Close the mouth of a check-valve bore in a cast jack base, and limit the travel of the valve's ball.

Depths count from the bore's mouth. The bore is 12 mm to 6.5 mm deep, narrows by a 118° cone, and is tapped M10 × 1 down to 20 mm. A 4.2 mm cross passage, centred at 22.5 mm, must stay open. The 8 mm steel ball has its centre at 23.7 mm when shut; it must lift 1.5 mm towards the mouth and no more. A spring of 4 mm outside diameter, 11 mm long as fitted, presses the ball shut and needs a seat in your part.

Oil behind the part reaches 50 MPa. Nothing may stand out of the mouth, because the face is at the front of the machine. It is opened only for service. Yearly need: 150.

The plug screws into the M10 × 1 thread until its cone is tight on the bore's step, so its depth is fixed and does not depend on feel. An O-ring in a 2 mm groove seals on the 12 mm bore with 20% squeeze.

Its inner end lies 18.8 mm deep. There the rim of a 4.2 mm hole catches the ball after 1.5 mm of lift, and the cross passage stays clear by 1.6 mm. The same hole guides the spring; its floor at 9 mm gives the 11 mm fitted length.

Oil at 50 MPa on the 12 mm seal pushes with 5.7 kN. The hollow threaded end is the weakest section, at about 120 MPa.

It is turned from free-cutting steel, with a relief where the thread meets the cone. A 1.5 mm screwdriver slot lets it sit flush.

The model, in FreeCAD:

```python
"""Valve plug. Its cone is drawn tight on the step of the bore."""

from math import radians, sqrt, tan
import FreeCAD as App
import Part
from FreeCAD import Vector

FIT = 0.05
REAM = 0.2
OUTLET_ROOM = (9, 25)
OUTLET_D = 7
OUTLET_BALL = 8
BALL_LIFT = 1.5
SPRING_HOLE = 4.2
SPRING_FLOOR = 9
GLAND_BORE = 12
CHECK_GLAND = 6.5
VALVE_THREAD = 10
PLUG_LAND = 5.5
SLOT_W = 1.5
SLOT_DEPTH = 1.5


def drill_point(d, to=0):
    """Length of a 118 degree point between two diameters."""
    return (d - to) / 2 / tan(radians(59))


def seat_depth(room, seat):
    """Depth of the edge where a drilled room narrows to its seat."""
    return room[1] + drill_point(room[0], seat)


def ball_rise(ball, ring):
    """Height of a ball's centre over the ring that it lies on."""
    return sqrt(ball**2 - ring**2) / 2


OUTLET_AT = seat_depth(OUTLET_ROOM, OUTLET_D) - ball_rise(OUTLET_BALL, OUTLET_D)
PLUG_L = OUTLET_AT - ball_rise(OUTLET_BALL, SPRING_HOLE) - BALL_LIFT


def turn(*outline):
    """Revolves an outline of (diameter, z) about the z axis."""
    points = [Vector(d / 2, 0, z) for d, z in outline]
    face = Part.Face(Part.makePolygon(points + points[:1]))
    return face.revolve(Vector(0, 0, 0), Vector(0, 0, 1), 360)


PLUG_GROOVE = (9.6, -4.8, -2.8)

land, neck = GLAND_BORE - FIT, seat_depth((GLAND_BORE - REAM, CHECK_GLAND), VALVE_THREAD)
groove_d, groove_low, groove_high = PLUG_GROOVE

piece = turn(
    (0, 0), (land - 1, 0), (land, -0.5),
    (land, groove_high), (groove_d, groove_high), (groove_d, groove_low), (land, groove_low),
    (land, -PLUG_LAND), (VALVE_THREAD + 1, drill_point(1) - neck), (VALVE_THREAD, -neck),
    (VALVE_THREAD - 1.6, -neck), (VALVE_THREAD - 1.6, -neck - 1.5), (VALVE_THREAD, -neck - 1.5),
    (VALVE_THREAD, 0.7 - PLUG_L), (VALVE_THREAD - 1.4, -PLUG_L), (0, -PLUG_L),
)
spring_hole = Part.makeCylinder(SPRING_HOLE / 2, PLUG_L - SPRING_FLOOR, Vector(0, 0, -PLUG_L))
driver_slot = Part.makeBox(
    2 * GLAND_BORE, SLOT_W, 2 * SLOT_DEPTH, Vector(-GLAND_BORE, -SLOT_W / 2, -SLOT_DEPTH)
)

result = piece.cut(spring_hole).cut(driver_slot)
Part.show(result)
```
